Design the removable pump handle of a workshop crane, 2,000 a year.

- One end slides by hand into a round socket of 23 mm bore and bottoms 69 mm inside its mouth.
- The pump needs 125 N·m about an axis that lies 62 mm inside the mouth. The hand may give at most 400 N, and friction comes on top of the 125 N·m.
- A push-on rubber grip, 112 mm long with a 21.3 mm bore, covers the other end.
- The socket end must also turn the release valve, by fitting over its 15 mm knob, which has a 6 mm cross pin 7 mm from its end.
- When not in use, the handle stands in a ring of 24 mm bore on the crane's post.
- It gets dropped and handled with oily gloves.

A 22 x 3 mm steel tube, 490 mm long, fits the socket, the ring and the grip with one stock size. The middle of the grip is 427 mm from the pump's axis, so the hand gives 125 / 0.427 = 293 N. That leaves about 100 N for friction.

Bending is worst at the socket's mouth, 365 mm from the hand: 293 N x 365 mm / 753 mm³ = 142 MPa. S355 takes that with room for a hard push.

The socket end has a slot 8 mm wide and 12 mm deep across the tube. The tube's 16 mm bore goes over the release knob and the slot over its 6 mm pin, and the handle then works as a key.

The tube is sawn, slotted and powder coated. The coat adds about 0.2 mm to the diameter and still leaves the socket a loose fit.

The part in CadQuery (millimetres):

```python
"""Handle."""

import cadquery as cq

HANDLE_D = 22
HANDLE_WALL = 3
HANDLE_LEN = 490
NOTCH_W, NOTCH_DEEP = 8, 12                     # takes the release knob's cross pin


def ring(outer, inner, length):
    return cq.Workplane("XY").circle(outer / 2).circle(inner / 2).extrude(length)


notch = cq.Workplane("XY").box(2 * HANDLE_D, NOTCH_W, 2 * NOTCH_DEEP)

result = ring(HANDLE_D, HANDLE_D - 2 * HANDLE_WALL, HANDLE_LEN).cut(notch)
```
